Two of these fold 70 kg of meat in a round-bottomed hopper, so we need 600 a year. All radii are from the paddle shaft's axis.

Each is carried by a round arm, 30 mm across, that ends at radius 192 mm. It must stand at 45° to the shaft, to push meat along as well as round. The hopper's wall is at 227 mm, and a feed screw passes underneath at 225.5 mm. Keep at least 4 mm from both for play and weld distortion. Along the shaft, the nearest end wall is 157 mm from the arm's centre.

In a stiff batch one of them may take the full 250 N m, at about 190 mm radius. It touches food, is washed daily and must have no crevices. The arm is 304.

A flat blade turned 45° needs a curved outer edge to follow a round bowl. The edge is an arc over a 410 mm chord, 220 mm from the axis in the middle and 162 mm at the ends. Once turned, every point sweeps within 220.3 mm, which leaves 5.2 mm to the screw and 6.7 mm to the bowl. Lengthwise it reaches 148.5 mm from the arm, inside the 157 mm.

250 N m at 190 mm is 1.3 kN round the shaft, or 1.86 kN square to the blade. Half of that, acting 87 mm beyond the arm, bends the 55 mm wide blade with 81 N m. At 10 mm thick that is 88 MPa; 6 mm would pass the yield of 304.

The blade is laser-cut from 304. A 30.2 mm slot takes the arm's end, so welds run along both sides. Corners are rounded to 12 mm, and the welds are polished.

The part in FreeCAD (millimetres):

```python
"""Paddle blade."""

import FreeCAD as App
import Part
from FreeCAD import Vector

ARM_D = 30
SWEEP = 220
BLADE_T = 10
BLADE_W = 55
BLADE_CHORD = 410
BLADE_TIP = 162
ARM_L = 192

half = BLADE_CHORD / 2
z0 = -BLADE_T / 2

tip_left = Vector(-half, BLADE_TIP, z0)
tip_right = Vector(half, BLADE_TIP, z0)
root_right = Vector(half, BLADE_TIP - BLADE_W, z0)
root_left = Vector(-half, BLADE_TIP - BLADE_W, z0)

outline = Part.Wire([
    Part.Arc(tip_left, Vector(0, SWEEP, z0), tip_right).toShape(),
    Part.LineSegment(tip_right, root_right).toShape(),
    Part.Arc(root_right, Vector(0, SWEEP - BLADE_W, z0), root_left).toShape(),
    Part.LineSegment(root_left, tip_left).toShape(),
])
blade = Part.Face(outline).extrude(Vector(0, 0, BLADE_T))

corners = [e for e in blade.Edges if e.BoundBox.ZLength > BLADE_T / 2]
blade = blade.makeFillet(12, corners)

slot_w = ARM_D + 0.2
blade = blade.cut(Part.makeBox(slot_w, ARM_L, BLADE_T, Vector(-slot_w / 2, 0, z0)))

result = blade
Part.show(result)
```
